Inside a gripper jaw a small cam with an M2.5 thread has to be shifted along a slot and then stay put, in spite of shocks at every stroke. Design the screw that does it, turned from the jaw's outer end with a small key while the finger is on. Distances are from the gripper's axis, jaw closed. The jaw ends at 37.3 and its slot runs in to 22. From there a 2.55 mm blind hole goes on to 17.4. A 1.5 mm pin crosses beside that hole at 19.2, square to it, its middle 1.6 mm off the screw's axis. The screw may turn but not travel, and must not stick out. We need 900 a year.

The screw is 19.2 mm long, from 17.6 to 36.8, so it ends 0.5 mm inside the jaw. The pin comes within 0.85 mm of the axis. I turn a groove there with a 1.6 mm core, 1.6 wide, and the pin holds the screw both ways with about 0.27 mm of end play.

Friction keeps the setting. A second groove, 0.8 wide at 21, takes a 1.5 × 0.6 O-ring, squeezed by 21% in the 2.55 mm hole. 

The M2.5 thread starts at the outer end and covers the length that lies in the jaw's slot. A 1.3 mm hexagon socket, 1.4 deep, is broached in the outer end. The load is only the cam's friction, so free-cutting steel does: turned, parted off, broached and blackened.

The part in build123d (millimetres):

```python
"""Cam spindle. Its z = 0 is its inner tip. The thread runs from the socket's end into the brake ring's groove."""

from build123d import *

EDGE = 0.3  # the socket is drilled this much deeper than its hexagon
SPINDLE_D = 2.5
SPINDLE_END = 36.8
SPINDLE_KEY = 1.3
SPINDLE_TIP, SPINDLE_NECK_D, SPINDLE_SOCKET, SPINDLE_EDGE = 17.6, 1.6, 1.4, 0.25
KEEPER_X = 19.2
KEEPER_GROOVE_W = 1.6
BRAKE_X = 21
BRAKE_GROOVE_W = 0.8
UP = (Align.CENTER, Align.CENTER, Align.MIN)
OUTWARD = (Align.MIN, Align.CENTER)


def drill_tool(d, depth, core=None):
    """A blind hole from z = 0 down, ending in the 118 degree point of its drill."""
    core = core or d
    with BuildPart() as tool:
        with BuildSketch(Plane.XZ):
            foot = [(core / 2, -depth)] if core < d else []
            Polygon((0, 0), (0, -depth - 0.3 * core), *foot, (d / 2, -depth), (d / 2, 0), align=None)
        revolve(axis=Axis.Z)
    return tool.part


length = SPINDLE_END - SPINDLE_TIP
socket = drill_tool(SPINDLE_KEY, SPINDLE_SOCKET + EDGE)
with BuildPart() as spindle:
    Cylinder(SPINDLE_D / 2, length, align=UP)
    chamfer(spindle.edges().filter_by(GeomType.CIRCLE), SPINDLE_EDGE)
    with BuildSketch(Plane.XZ):
        for x, width in ((KEEPER_X, KEEPER_GROOVE_W), (BRAKE_X, BRAKE_GROOVE_W)):
            with Locations((SPINDLE_NECK_D / 2, x - SPINDLE_TIP)):
                Rectangle(SPINDLE_D, width, align=OUTWARD)
    revolve(axis=Axis.Z, mode=Mode.SUBTRACT)
    with Locations((0, 0, length)):
        add(socket, mode=Mode.SUBTRACT)
    with BuildSketch(Plane.XY.offset(length)):
        RegularPolygon(SPINDLE_KEY / 2, 6, major_radius=False)
    extrude(amount=-SPINDLE_SOCKET, mode=Mode.SUBTRACT)

result = spindle.part
```
